The owner carries a robot vacuum cleaner by this folding handle. Datum: floor under the machine's centre, y forward, z up, mm.

It turns on two Ø2 steel pins, 16 long, along x at y 68, z 85.1. They lie at x ±111.8 to ±127.8, and a Ø2.12 knurl at the outer end of each grips the handle. Each pin passes through an ear on the deck that fills x ±114.9 to ±120.3. Folded, the handle rests on the deck at z 82, between radius 112 (lid) and 148 (edge of the deck), no higher than z 90. At the front it ends at the control panel, 51.5° either side of the nose. A recess under its rear lets fingers in.

Unfolded by 90°, it must stop against walls below the deck: faces at y 64.1, x ±111 to ±117, z 65 to 80. The deck is open ahead of them. A jerk pulls 60 N upward at the grip's middle and presses 95 N on each stop. 60,000 a year.

Pulled at the middle and held at two pins 235 mm apart, the ring bends in its own plane, which calls for width. It is an ABS moulding, 25 mm wide and 8 high, hollow from below with 2.8 mm side walls and a 2 mm roof. The moment is 30 N x 118 mm; over a section modulus of about 500 mm³ that is 7 MPa. The stops bend each arm across that plane too, and harder: 95 N x 17 mm over about 80 mm³ is 20 MPa, half of the 40 MPa or so at which ABS yields.

A middle rib and zigzag ribs, 1.1 mm thick, tie the side walls together without thick spots that would sink.

At each ear two lugs, 1.6 mm thick, hold the pin on both sides with 0.3 mm of play. Side cores form the pin holes. Ahead of the pins, heels on the inner lugs swing down through the deck's openings and meet the stop walls at 90 degrees. Each takes its 95 N on 1.4 x 4.5 mm, or 15 MPa. The top edges are rounded by 1.2 mm for the hand.

The part in CadQuery (millimetres):

```python
"""Handle."""

import math
import cadquery as cq

SIDES = (1, -1)  # right, left
PLATE = 2  # the roof
DRAFT = 1  # degrees, walls
RIB_DRAFT = 0.6  # degrees, ribs and bosses
ROOT = 0.5
KNURL_HOLE = 0.04
DECK = 82
TOP = 90
BODY_R = 175
RING_OUT, RING_IN, RING_END, RING_GAP, EDGE = 145, 120, 51.5, 1.2, 1.2
HANDLE_Y = 68
HANDLE_Z = 85.1
HANDLE_PIN_X = 111.8
HANDLE_EAR_X = 114.9
HANDLE_EAR_W = 5.4
LUG = 1.6
LUG_PLAY = 0.3
HANDLE_STOP_Y = 64.1
HEEL = (15, 19.5)
HANDLE_WALL, HANDLE_BRACES, BRACE_FROM = 2.8, 24, 72  # side walls, zigzag ribs, and the angle at which they start
HINGE_PIN = 2


def sin(angle):
    return math.sin(math.radians(angle))


def cos(angle):
    return math.cos(math.radians(angle))


def tan(angle):
    return math.tan(math.radians(angle))


def polar(r, angle):
    """The point at r, the angle being taken from straight ahead toward the right."""
    return r * sin(angle), r * cos(angle)


def pad(outline, z0, z1, draft=RIB_DRAFT):
    """The outline drawn from z0 to z1; it narrows on the way."""
    feature = outline.extrude(abs(z1 - z0), taper=draft)
    return (feature if z1 > z0 else feature.mirror("XY")).translate((0, 0, z0))


def block(x0, x1, y0, y1, z0, z1, draft=RIB_DRAFT):
    outline = cq.Workplane("XY").center((x0 + x1) / 2, (y0 + y1) / 2).rect(abs(x1 - x0), abs(y1 - y0))
    return pad(outline, z0, z1, draft)


def turned(points):
    """A profile of (r, z), revolved about the upright through the origin."""
    return cq.Workplane("YZ").polyline(points).close().revolve(360, (0, 0, 0), (0, 1, 0))


def pin_hole(s, x0, x1, y, z, d):
    """A hole across the robot, on the side s."""
    return cq.Workplane("YZ", origin=(s * x0, y, z)).circle(d / 2).extrude(s * (x1 - x0))


def nose_sector(shift):
    """The sector between the handle's ends, widened by shift on both sides."""
    apex, (x, y) = -shift / sin(RING_END), polar(260, RING_END)
    return cq.Workplane("XY").polyline([(0, apex), (x, apex + y), (-x, apex + y)]).close()


def handle_body(inset):
    low, top, lean = DECK - inset, TOP - inset * PLATE / HANDLE_WALL, (TOP - DECK) * tan(2 * DRAFT)
    profile = [(RING_IN + inset, low), (RING_OUT - inset, low), (RING_OUT - inset - lean, top), (RING_IN + inset + lean, top)]
    body = turned(profile).faces(">Z").edges().fillet(PLATE / 2 if inset else EDGE)
    return body.cut(pad(nose_sector(RING_GAP / 2 + inset + lean), TOP, DECK - 2 * PLATE, 2 * DRAFT))


middle, under, step = (RING_IN + RING_OUT) / 2, TOP - PLATE / 2, (360 - 2 * BRACE_FROM) / HANDLE_BRACES
inner, outer = HANDLE_EAR_X - LUG_PLAY, HANDLE_EAR_X + HANDLE_EAR_W + LUG_PLAY

ribs = turned([(middle - 0.55, DECK), (middle + 0.55, DECK), (middle + 0.65, under), (middle - 0.65, under)])
ribs = ribs.cut(block(-BODY_R, BODY_R, HANDLE_Y - 14.5, BODY_R, DECK, TOP, draft=0))

knees = [
    cq.Vector(*polar(middle + (-1) ** k * (RING_OUT - RING_IN - HANDLE_WALL) / 2, BRACE_FROM + k * step), 0)
    for k in range(HANDLE_BRACES + 1)
]
for a, b in zip(knees, knees[1:]):
    way = b - a
    brace = block(0, way.Length, -0.55, 0.55, under, DECK + 1)
    ribs = ribs.union(brace.rotate((0, 0, 0), (0, 0, 1), math.degrees(math.atan2(way.y, way.x))).translate(a))

lugs = block(-BODY_R, BODY_R, 0, BODY_R, TOP - PLATE + 0.02, TOP, draft=0)  # their roots run out in the roof
for s in SIDES:
    for x0, x1, y in ((inner - LUG, inner, HANDLE_Y - 25), (outer, outer + LUG, HANDLE_Y - 17)):
        lugs = lugs.union(block(s * x0, s * x1, y, RING_OUT, under, DECK))
lug_roots = cq.selectors.BoxSelector((-RING_OUT, 10, TOP - PLATE - 0.1), (RING_OUT, RING_OUT + 10, TOP - PLATE + 0.1))
lugs = lugs.edges(lug_roots).fillet(ROOT)

ribs = ribs.union(lugs).intersect(handle_body(HANDLE_WALL / 2))

handle = handle_body(0).cut(handle_body(HANDLE_WALL)).union(ribs)
for s in SIDES:  # heels and pin holes
    heel = block(
        s * (inner - LUG + 0.1), s * (inner - 0.1), *[HANDLE_Y + y for y in HEEL], DECK, HANDLE_Z - HANDLE_Y + HANDLE_STOP_Y - 0.1
    )
    handle = handle.union(heel)
    handle = handle.cut(pin_hole(s, HANDLE_PIN_X, RING_OUT, HANDLE_Y, HANDLE_Z, HINGE_PIN + KNURL_HOLE))

result = handle
```
